Please design the piston for the cylinder that balances a robot's arm. The zero line is the shoulder on the rod; plus is toward the rod's eye, where the oil is.

The rod is 35 across ahead of the shoulder. Behind it comes a 4 mm neck, then an M27 x 2 thread back to -31. The honed bore is 56. With the cylinder at its shortest, the honed part begins only at -18.9, and behind it the end piece has a pocket 46 across from -26.9 to -36.9. In a crash the gland comes as near as 14.

Seals are chosen: a U-cup 46 x 56 x 7, a guide strip 1.5 x 5.5, and on the rod a 2 mm O-ring with a 1.4 back-up ring. Up to 350 bar, 0.4 m/s, air behind. 2,000 a year.

At 350 bar the oil pushes on 1,500 mm² with 52 kN, all of it on the thread. Over 27 mm of M27 that is about 46 MPa in shear, which ductile iron carries. The piston is turned from continuously cast bar.

It is 40 long, from -31 to 9, so 5 mm remain to the gland in a crash. The rear 16 mm are only 44 across. At the shortest stroke this tail dips into the 46 mm pocket, while the first full land is still about 4 mm inside the honed bore.

The lands are 55.8, 0.1 clear of the bore all round, and only the guide strip and the seal touch it. The strip's groove lies behind the seal's. The U-cup has 8 mm of groove and opens toward the oil.

Ahead of the thread, a 35.05 bore fits over the plain rod. A groove there, 4.1 wide, holds the O-ring, with the back-up ring behind it, so no oil reaches the thread. Two 4 mm holes in the rear face take a pin spanner.

The part in CadQuery (millimetres):

```python
"""Piston. Here z = 0 is its rear face and z rises toward the rod's eye; the shoulder on the rod, the brief's zero, is at z = 31."""

import cadquery as cq

GROOVE_W, GROOVE_DEPTH = 2.7, 1.55  # they squeeze a 2 mm O-ring by 22 %
ROD_D = 35
CYLINDER_BORE = 56
BACKUP_T = 1.4
BACKED_GROOVE_W = GROOVE_W + BACKUP_T
PISTON_LENGTH = 40
PISTON_GROOVE = 27
PISTON_SHOULDER = 31
PISTON_LAND, GUIDE_RING = CYLINDER_BORE - 0.2, (CYLINDER_BORE - 3, 18, 23.6)  # only the guide ring bears on the bore; its groove: across, from, to
PISTON_SEAL = (CYLINDER_BORE - 10, CYLINDER_BORE, 7)
PISTON_RING = PISTON_SHOULDER + 3  # an O-ring on the plain rod keeps the oil out of the thread


def disc(d, start, end):
    return cq.Workplane("XY", origin=(0, 0, start)).circle(d / 2).extrude(end - start)


def groove(d, start, end):
    """The room outside diameter d, from start to end."""
    return disc(CYLINDER_BORE + 2, start, end).cut(disc(d, start, end))


# every outer edge that looks toward an end has a lead-in
piston = (
    disc(44, 0, 16)
    .union(disc(PISTON_LAND, 16, PISTON_LENGTH))
    .edges("%CIRCLE")
    .edges(cq.selectors.RadiusNthSelector(-1))
    .chamfer(0.5)
    .faces("<Z")
    .edges()
    .chamfer(0.5)
)

piston = (
    piston
    .cut(groove(GUIDE_RING[0], GUIDE_RING[1], GUIDE_RING[2]))
    .cut(groove(PISTON_SEAL[0], PISTON_GROOVE, PISTON_GROOVE + 8))
    .cut(disc(27, 0, PISTON_SHOULDER))
    .cut(disc(ROD_D + 0.05, PISTON_SHOULDER, PISTON_LENGTH))
    .cut(disc(ROD_D + 2 * GROOVE_DEPTH, PISTON_RING, PISTON_RING + BACKED_GROOVE_W))
)

spanner_holes = cq.Workplane("XY").polarArray(36 / 2, 0, 360, 2).circle(4 / 2).extrude(5)

result = piston.cut(spanner_holes)
```
